A robot's forearm rolls about its own length in two ball bearings, which need a housing on the front of the elbow. Datum: the elbow's front face, forward positive, in mm.

- Elbow: bore 84 H7 from -29 to 0, wider behind it; six M5 threads, 12 deep, on a 102 circle.
- Bearing 6008 (40 × 68 × 15) from -63 to -48; bearing 6909 (45 × 68 × 12) from +12 to +24; a spacer keeps the outer rings apart.
- Shaft seal 50 × 62 × 7 from +25 to +32.
- The shaft's flange, 84 across, lies from +45 to +57, with M6 screw heads 6 high behind it. The forearm's face is at +57.
- At the roll axis's zero a gauge blade drops into two notches in line, one in the housing and one in the top of the forearm's face. The forearm's is 5 wide and 6 deep, and runs outward from 50 mm off the axis.
- A cable clip on the housing's side needs two M4 threads, 31 apart along the axis.
- A retaining plate behind the 6008 is held by four M4 screws on a 75 circle.
- Bending moment about 90 N m, 220 at peak; 370°/s.
- Weight counts, as the shoulder lifts it.
- 200 a year.

Both bearings are 68 mm outside, so one straight bore can seat them and be turned in a single chucking with the 84 mm pilot. That keeps bearings and elbow in line. Their centres lie 73.5 mm apart, so 220 N m puts about 3 kN on each, well within the 14 kN of the weaker one, the 6909.

The housing is turned from hollow 7075 bar, which is light and holds small threads well; the M4 threads at the rear sit in a wall only 8 mm thick. The sleeve ends 0.2 mm short of the rear bearing, so that the retaining plate presses on the bearing and not on the housing.

In front, the body widens to a 116 mm ring. A recess 88 mm across and 19 mm deep takes in the screw heads and most of the shaft's flange, and the ring ends 2 mm short of the forearm. Six counterbores sink the M5 heads. The ring also has a notch for setting the axis's zero, and two M4 side threads for a cable clip.

The model, in FreeCAD:

```python
"""Roll housing. Z runs forward along the roll axis and Y points up; the elbow's front face, the datum, is at z = 268."""

import math
import FreeCAD as App
import Part
from FreeCAD import Vector

PZ = Vector(0, 0, 1)
NZ = Vector(0, 0, -1)
LEAD = 0.5  # lead-in chamfer
PLAY = 0.04  # off a pilot's diameter
GRIP = 0.01  # interference of a fixed bearing in its housing
PITCH = {3: 0.5, 4: 0.7, 5: 0.8, 6: 1, 8: 1.25, 10: 1.5, 12: 1.75, 14: 2, 16: 2}
CLEAR = {3: 3.4, 4: 4.5, 5: 5.5, 6: 6.6, 8: 9, 10: 11, 12: 14, 14: 15.5, 16: 17.5}


def polar(r, angle):
    return r * math.cos(math.radians(angle)), r * math.sin(math.radians(angle))


def radial(r, angle, z):
    """A point on a drum, and the way out there."""
    return Vector(*polar(r, angle), z), Vector(*polar(1, angle), 0)


def circle(z, pcd, count, start=0):
    return [Vector(*polar(pcd / 2, start + 360 * k / count), z) for k in range(count)]


ZERO_W = 5
ZERO_L = 14


def zero_notch(mouth, depth):
    """A notch for the gauge blade that sets an axis's zero. In a face square to Z its long side lies along Y."""
    r, half = ZERO_W / 2, (ZERO_L - ZERO_W) / 2
    a, b, c, d = Vector(r, -half, 0), Vector(r, half, 0), Vector(-r, half, 0), Vector(-r, -half, 0)
    outline = Part.Wire([
        Part.LineSegment(a, b).toShape(),
        Part.Arc(b, Vector(0, half + r, 0), c).toShape(),
        Part.LineSegment(c, d).toShape(),
        Part.Arc(d, Vector(0, -half - r, 0), a).toShape(),
    ])
    return Part.Face(outline).extrude(PZ * (depth + 0.5)).translated(mouth - PZ * depth)


B6008_SEAT = 68 - GRIP
B6909_WIDTH = 12
SEAL_OD = 62
SEAL_W = 7
ELBOW_NOSE = 268
SLEEVE_D, RING_PCD = 84, 102
RING_D = 116
RING_END = 323
RING_RECESS = 304
BEARING_X = (205, 280)
SEAL_X = BEARING_X[1] + B6909_WIDTH
RETAINER_PCD = 75
SLEEVE_X = BEARING_X[0] + 0.2  # short of the bearing, so that the retainer clamps the outer rings
ROLL_HOUSING = ([(SLEEVE_D - PLAY, SLEEVE_X), (SLEEVE_D - PLAY, ELBOW_NOSE), (RING_D, ELBOW_NOSE), (RING_D, RING_END)],
                [(B6008_SEAT, SLEEVE_X), (B6008_SEAT, SEAL_X), (SEAL_OD, SEAL_X), (SEAL_OD, SEAL_X + SEAL_W + 1), (55, SEAL_X + SEAL_W + 1), (55, RING_RECESS), (88, RING_RECESS), (88, RING_END)])


def section(outside, bore, lead):
    """Half the section of a round piece in the XZ plane, anticlockwise, with its square outer corners broken."""
    points = [Vector(d / 2, 0, z) for d, z in outside + bore[::-1]]
    broken = []
    for a, b, c in zip(points[-1:] + points, points, points[1:] + points[:1]):
        before, after = (b - a).normalize(), (c - b).normalize()
        if before.cross(after).y < -0.99:
            broken += [b - before * lead, b + after * lead]
        else:
            broken.append(b)
    return broken


def turned(outside, bore, lead=LEAD):
    """A solid of revolution from lists of (diameter, z)."""
    points = section(outside, bore, lead)
    return Part.Face(Part.makePolygon(points + points[:1])).revolve(Vector(0, 0, 0), PZ, 360)


def rod(d, start, end, point, up):
    return Part.makeCylinder(d / 2, end - start, point + up * start, up)


def tap(point, up, d, depth):
    """A blind tapped hole, with its core drilled two pitches deeper."""
    core = rod(d - PITCH[d], -depth - 2 * PITCH[d], 0.5, point, up)
    return rod(d, -depth, 0.5, point, up).fuse(core)


ring_points = circle(ELBOW_NOSE + 40, RING_PCD, 6)
ring_spots = [rod(9.5, 0, RING_END - ELBOW_NOSE - 40 + 0.5, p, PZ) for p in ring_points]
ring_holes = [rod(CLEAR[5], -40.5, 0.5, p, PZ) for p in ring_points]
notch = zero_notch(Vector(0, RING_D / 2 - 1, RING_END), 6)
sleeve_taps = [tap(p, NZ, 4, 8) for p in circle(SLEEVE_X, RETAINER_PCD, 4, 45)]
ring_side_taps = [tap(*radial(RING_D / 2, 197, x), 4, 8) for x in (274, 305)]  # for a cable clip; two screws close them

result = turned(*ROLL_HOUSING)
for tool in ring_spots + ring_holes + [notch] + sleeve_taps + ring_side_taps:
    result = result.cut(tool)
result = result.removeSplitter()
Part.show(result)
```
